A metal bellows links a gearbox to a ball screw. At each end it needs a hub that grips the shaft, so 600 a year.

The shafts are 16 mm, each with a 5 mm wide key whose top is 10 mm from the axis and whose straight sides are 15 mm long. Torque is 17 N m continuous and 42 N m peak, reversing, at 600 rpm. There must be no play in normal running, and if the grip ever slips the key has to carry the peak alone.

The bellows ends in a plain thin cuff, 42.4 mm inside and 5.5 mm long, to be joined for good. From its outer end to the far side of the cuff the hub may be 22 mm long, and it must stay inside a 48 mm circle. A fitter puts it on and takes it off from the side with a hexagon key. Keep it light and near balance.

Freedom from play asks for a clamp, and the key stays as second path. In 6061 the keyway's side sees 42/0.008/(15 × 2.1) = 167 MPa at the peak, below yield, so light aluminium will do. The hub is turned, and its keyway broached right through.

The clamping part is 40 mm across and 14 mm long. A 1.5 mm slit opens it lengthwise, and a 2 mm cross slit frees the jaw from the rest, so tightening doesn't distort the bellows' seat. One M5 screw, 13 mm from the axis, closes it from the side; its head lies in a 9 mm counterbore. The keyway is in the half that isn't slit.

The last 5.5 mm is a 42.34 mm seat, which leaves 0.06 mm on the diameter for adhesive. Less its 0.5 mm chamfer, the bond sees 42,000/21.2/(π × 42.4 × 5) = 3 MPa. Three shallow 5 mm holes in the rim were meant for balance, but two lie opposite each other and cancel out, and the third shifts only about 1.5 g mm. With its screw and key the hub is about 40 g mm heavy on the keyway's side, which at 600 rpm pulls with 0.04 × 0.001 × 62.8² = 0.16 N. That is near enough to balance, so the holes can be left out.

The part in CadQuery (millimetres):

```python
"""Coupling hub."""

import cadquery as cq

LEAD_IN = 0.5  # chamfer of bores, spigots and shaft ends
GLUE_PLAY = 0.06  # on the diameter of a bonded seat
CLEARANCE = {2: 2.4, 3: 3.4, 4: 4.5, 5: 5.5, 8: 9}
OUT_SHAFT_D = 16
KEY_W = 5
KEY_ROOF = 10.3
SLIT_W = 1.5
COUPLING_D = 40
CLAMP_L = 14
BAND_D = 43
BAND_L = 5.5
CLAMP_SCREW_X, CLAMP_SEAT, CLAMP_COUNTERBORE = 13, 4.5, 9  # one M5
CROSS_SLIT_W, CROSS_SLIT_ANGLE = 2, 20  # it reaches this far past the lengthwise slit
BALANCE_D, BALANCE_DEPTH, BALANCE_ANGLES = 5, 1, (90, 180, 270)
KEYWAY_ANGLE = 90  # in the half of the hub that is not slit
BELLOWS_T = 0.3
COUPLING_HUB_L = CLAMP_L + BAND_L
CLAMP_Z = (CLAMP_L - CROSS_SLIT_W) / 2


def turned(body, angle):
    return body.rotate((0, 0, 0), (0, 0, 1), angle)


def drilled(d, depth):
    """A blind hole into the side that faces +x, with the drill's point."""
    level = COUPLING_D / 2
    return (
        cq.Workplane("XZ", origin=(0, 0, CLAMP_Z))
        .polyline([(level, 0), (level, d / 2), (level - depth, d / 2), (level - depth - 0.3 * d, 0)])
        .close()
        .revolve(360, (0, 0), (1, 0))
    )


hub = (
    cq.Workplane("XY")
    .circle(COUPLING_D / 2)
    .extrude(CLAMP_L)
    .faces(">Z")
    .workplane()
    .circle((BAND_D - 2 * BELLOWS_T - GLUE_PLAY) / 2)
    .extrude(BAND_L)
    .faces(">Z")
    .workplane()
    .hole(OUT_SHAFT_D)
    .faces("<Z or >Z")
    .edges()
    .chamfer(LEAD_IN)
)

keyway = cq.Workplane("XY").box(KEY_ROOF, KEY_W, COUPLING_HUB_L, centered=(False, True, False))
slit = cq.Workplane("XY").box(COUPLING_D, SLIT_W, CLAMP_L - CROSS_SLIT_W / 2, centered=(False, True, False))
hub = hub.cut(turned(keyway, KEYWAY_ANGLE)).cut(slit)

# counterbored from -y, tapped beyond the slit
screw = cq.Workplane("XZ", origin=(CLAMP_SCREW_X, 0, CLAMP_Z))
hub = (
    hub.cut(screw.circle(5 / 2).extrude(-COUPLING_D))
    .cut(screw.circle(CLEARANCE[5] / 2).extrude(CLAMP_SEAT))
    .cut(screw.workplane(offset=CLAMP_SEAT).circle(CLAMP_COUNTERBORE / 2).extrude(COUPLING_D))
)

# the cross slit frees the jaw
cross_slit = cq.Workplane("XY", origin=(0, -COUPLING_D, CLAMP_L - CROSS_SLIT_W)).box(
    2 * COUPLING_D, COUPLING_D, CROSS_SLIT_W, centered=(True, False, False)
)
hub = hub.cut(turned(cross_slit, CROSS_SLIT_ANGLE))

for angle in BALANCE_ANGLES:
    hub = hub.cut(turned(drilled(BALANCE_D, BALANCE_DEPTH), angle))

result = hub
```
